We need an adapter plate between a camera and the clamp that holds it on a tube, 240 a year. Zero is the middle of the plate; x runs along the camera's optical axis. The clamp, on one side, is a bar 26 mm square with two M3 threads, 8 deep, at x = 0, 7 either side of the centre line. Its tube, 18 across, runs on past the bar along x, with its axis on the centre line and 22.5 from the clamp's face. On half of the plates the foot that holds the tube begins 1 mm past the bar; it is 25 wide, and its side toward the plate is 18 from the tube's axis. On the other side lies the camera, 42 long and 29 wide, with four M3 threads only 4 deep at x = ±17, 10 either side. The distance from clamp face to camera face is 5 mm. The camera weighs 68 g and its lens 60 g. The camera's face must lie flat on the plate, and a camera must be changeable without losing the clamp's aim.

The two hole patterns don't overlap, and that makes a flat plate enough. The camera's screws at x = ±17 have heads 5.5 across, which begin 14.2 from the middle; the clamp ends at 13. So they go in from the clamp's side, beside the bar, and where no foot is in the way, a camera comes off while plate and clamp stay put. Where the tube runs on, it leaves 1 mm beside the screws' axes, and a straight 2.5 mm key needs 1.4; a ball-ended key, held a little aslant, passes it.

Beside a foot, the plate as drawn misses that need. The foot stands 4.5 mm off the plate and covers two of the camera's screws; over their heads, 3 high, 1.5 mm is left, and no key gets in. There the clamp must sit 7 mm further from the foot, on a tube 7 mm longer, and the lens be focused anew. The foot then begins 21 from the plate's middle, and the heads end at 19.8.

The clamp's two screws come from the camera's side, so their heads must vanish. They are countersunk, which takes about 1.7 of the 5 mm. M3 x 8 screws then reach 3 mm into the camera's 4 mm threads and don't bottom.

I cut the plate from 5 mm 6061 by laser, 46 x 29: the camera's width, and 2 mm longer at each end. It is drilled, countersunk and anodised. With 128 g on it, strength plays no part.

The part in build123d (millimetres):

```python
"""Camera plate. x and y count from its middle, but z = 0 is the axis of the clamp's tube, 22.5 below the face that lies on the clamp."""

from build123d import *

CLEAR = {3: 3.4, 4: 4.5, 5: 5.5, 6: 6.6, 8: 9}
COUNTERSINK = {3: 6.72, 4: 8.96, 5: 11.2, 6: 13.44}
UPWARD = (0, 0, 1)
DOWNWARD = (0, 0, -1)
CUT = Mode.SUBTRACT
CAMERA_STEP = 42
CAMERA, CAMERA_L, CAMERA_SCREWS, CAMERA_PLATE_T = 29, 42, (17, 10), 5
CAMERA_SEAT = CAMERA_STEP - CAMERA / 2 - CAMERA_PLATE_T


def on(x, y, z, way=UPWARD):
    """A place on a face; way points out of it."""
    return Location(Plane((x, y, z), z_dir=way))


def corners(dx, dy, z, way=UPWARD, x=0, y=0):
    return [on(x + i * dx, y + j * dy, z, way) for i in (-1, 1) for j in (-1, 1)]


def within(frames, places, lift=0):
    """The places as they lie in each frame, lifted off their face by what a screw clamps there."""
    return [f * p * Pos(0, 0, lift) for f in (frames if isinstance(frames, list) else [frames]) for p in places]


def lifted(places, lift):
    return within(Pos(), places, lift)


def drill(places, d, depth):
    with Locations(*places):
        Cylinder(d / 2, depth, align=(Align.CENTER, Align.CENTER, Align.MAX), mode=CUT)


def countersink(places, m, depth):
    with Locations(*places):
        CounterSinkHole(CLEAR[m] / 2, COUNTERSINK[m] / 2, depth, 90)


def slab(length, width, z0, z1, r=0, x=0, y=0, mode=Mode.ADD, taper=0):
    with BuildSketch(Plane.XY.offset(z0)) as plan:
        with Locations((x, y)):
            RectangleRounded(length, width, r) if r else Rectangle(length, width)
    extrude(plan.sketch, amount=z1 - z0, taper=taper, mode=mode)


PLATE_TO_CLAMP = [on(0, s * 7, CAMERA_SEAT) for s in (-1, 1)]
PLATE_TO_CAMERA = corners(*CAMERA_SCREWS, CAMERA_SEAT, DOWNWARD)

with BuildPart() as plate:
    slab(CAMERA_L + 4, CAMERA, CAMERA_SEAT, CAMERA_SEAT + CAMERA_PLATE_T, 2)
    countersink(lifted(PLATE_TO_CLAMP, CAMERA_PLATE_T), 3, CAMERA_PLATE_T)
    drill(PLATE_TO_CAMERA, CLEAR[3], CAMERA_PLATE_T)

result = plate.part
```
